Weld spatter must be kept off the greased pivot of a spot welding gun, whose pin ends lie flush in two parallel side plates. The plates' outer faces are 139.4 mm apart. Measured from the pin's axis, their noses end at x = 49 mm, and the pin's heads are 78 mm across. Each plate has an M8 tapped hole at (-66, 3), for a button screw with a 14 mm head that seats on a copper ring 11.4 mm across and 1.5 mm high. Between the plates, an arm leaves the nose below y = -79. The cover comes off for greasing and must not bridge the gun's poles; 60 are needed a year.

One strip can cover both pin ends and the open nose between them. I cut it flat from 2 mm chloroprene sheet, which insulates, stands sparks and bends round the plates without a tool. Laid out it is about 405 mm long.

It passes round the front with 2 mm to the plates' noses, and its lower edge stays at y = -52, clear of the arm. Each leg is wide enough to hide the 78 mm head and narrows at the back to a tab of 58 mm, with one hole.

The hole is 11.5 mm, so the copper ring sits inside it and takes the screw's force. The rubber is 0.5 mm thicker than the ring, so the head nips it without crushing it. Two screws free the whole guard for greasing.

CAD program (CadQuery, mm):

```python
"""Spatter guard."""

import cadquery as cq

PLATE_T, PLATE_GAP = 12.7, 114
PLATE_IN = PLATE_GAP / 2
PLATE_OUT = PLATE_IN + PLATE_T
PLATE_NOSE = 49
PLATE_NEAR = -52
GUARD_T, GUARD_R, GUARD_BACK, GUARD_FAR, GUARD_CORNER = 2, 2, -53, 74, 57
GUARD_SCREW, GUARD_TAB_X, GUARD_TAB_W = (-66, 3), -81, 58
GUARD_HOLE = 11.5


def nose_block(x, z, r):
    """A block from the tab's end to x, z to either side, its front corners rounded."""
    return (
        cq.Workplane("XY", origin=(GUARD_TAB_X, 0, 0))
        .box(x - GUARD_TAB_X, 4 * GUARD_FAR, 2 * z, centered=(False, True, True))
        .edges("|Y and >X")
        .fillet(r)
    )


def guard_leg(front):
    """One leg of the guard, from its tab forward to x = front."""
    y0, y1 = GUARD_SCREW[1] - GUARD_TAB_W / 2, GUARD_SCREW[1] + GUARD_TAB_W / 2
    return [
        (front, GUARD_CORNER), (PLATE_NOSE - 2, GUARD_CORNER), (16, GUARD_FAR + 2), (GUARD_BACK, GUARD_FAR - 5), (GUARD_BACK, y1),
        (GUARD_TAB_X, y1), (GUARD_TAB_X, y0), (GUARD_BACK, y0), (GUARD_BACK, PLATE_NEAR), (front, PLATE_NEAR),
    ]


x, z, r = PLATE_NOSE + GUARD_R, PLATE_OUT, GUARD_R
t = GUARD_T
wrap = nose_block(x + t, z + t, r + t).cut(nose_block(x, z, r))
leg = (
    cq.Workplane("XY")
    .polyline(guard_leg(x + 2 * t))
    .close()
    .extrude(z + 2 * t, both=True)
    .edges(cq.selectors.NearestToPointSelector((16, GUARD_FAR + 2, 0)))
    .fillet(70)
)

result = (
    wrap.intersect(leg)
    .faces(">Z")
    .workplane(origin=(*GUARD_SCREW, 0))
    .hole(GUARD_HOLE)
)
```
